- A round end cap carries an electronics package by this piece, so that the package can be drawn out of its housing with the cap.
- Datum: the cap's flat inner face, on the housing's axis.
- Cap: two M4 threads in that face, 35 mm below the axis and 13 mm to each side.
- Package: a metal base whose top lies 44 mm below the axis. It starts 19 mm from the cap and has two M4 threads 24 mm from the cap, 16 mm to each side. At 30.5 mm from the cap its top steps up by 5 mm.
- A thin sensor lead has to rise through the piece 12 mm from the cap and 6 mm to starboard, without chafing.
- Load: 2.3 N m of bending when the package hangs free in the hand.
- Room: all within a 105 mm bore about the axis.
- Dry air inside; 20 a year.

Two faces at right angles, each with two screws: that is a piece of angle. I saw 43 mm from 6061 angle of 30 x 15 x 3 mm and drill it in a jig. It stays bare, as it lives in dry air.

The 30 mm leg lies on the base and reaches past its screws. The 15 mm leg stands against the cap, with its holes 9 mm above the corner. All four holes are 4.5 mm, which gives the M4 screws a little play to line up the two parts.

The sensor lead gets an 8 mm hole for a rubber grommet. That is also the weakest section between the two pairs of screws: 35 mm of width remains, so 2,300 N mm / (35 x 3² / 6) = 44 MPa, which is low for this alloy. The lower corners lie 49 mm from the axis, inside the 52.5 mm radius.

CAD program (FreeCAD, mm):

```python
"""Saddle bracket.

The solid's origin is its outer corner: on the cap's face, 44 mm below the housing's axis, at mid-width.
x runs away from the cap, y up and z to starboard. The constants count from elsewhere: there the cap's face is at x = 120, y runs to starboard, and z = 0 is the axis.
"""

import FreeCAD as App
import Part
from FreeCAD import Vector

SIDES = (1, -1)
CLEAR = {2: 2.4, 2.5: 2.9, 3: 3.4, 4: 4.5, 5: 5.5}  # clearance holes
TUBE_X = -250
TUBE_L = 380
CAP_LIP = 6
CAP_T = 16
CAP_FLOOR = CAP_LIP - CAP_T
CAP_FLOOR_X = TUBE_X + TUBE_L + CAP_FLOOR
BRACKET = (30, 15, 3)
BRACKET_W = 43
BRACKET_Z = -44
BRACKET_SADDLE_AT = (96, 16)
BRACKET_CAP_AT = (13, -35)
PROBE_WAY = (108, 6)
PROBE_WAY_D = 8


def sink(d, depth, at, down):
    """A flat-bottomed hole's cylinder, down from a place."""
    return Part.makeCylinder(d / 2, depth, at, down)


BRACKET_HOLES = [(s * BRACKET_CAP_AT[0], BRACKET_CAP_AT[1]) for s in SIDES]
BRACKET_SCREWS = [(BRACKET_SADDLE_AT[0], s * BRACKET_SADDLE_AT[1]) for s in SIDES]

flat, upright, wall = BRACKET
profile = Part.makePolygon([
    Vector(x, y, -BRACKET_W / 2)
    for x, y in [(0, 0), (flat, 0), (flat, wall), (wall, wall), (wall, upright), (0, upright), (0, 0)]
])
bracket = Part.Face(profile).extrude(Vector(0, 0, BRACKET_W))

holes = [sink(CLEAR[4], wall, Vector(wall, z - BRACKET_Z, y), Vector(-1, 0, 0)) for y, z in BRACKET_HOLES]
holes += [sink(CLEAR[4], wall, Vector(CAP_FLOOR_X - x, wall, y), Vector(0, -1, 0)) for x, y in BRACKET_SCREWS]
holes.append(sink(PROBE_WAY_D, wall, Vector(CAP_FLOOR_X - PROBE_WAY[0], wall, PROBE_WAY[1]), Vector(0, -1, 0)))

result = bracket.cut(holes)
Part.show(result)
```
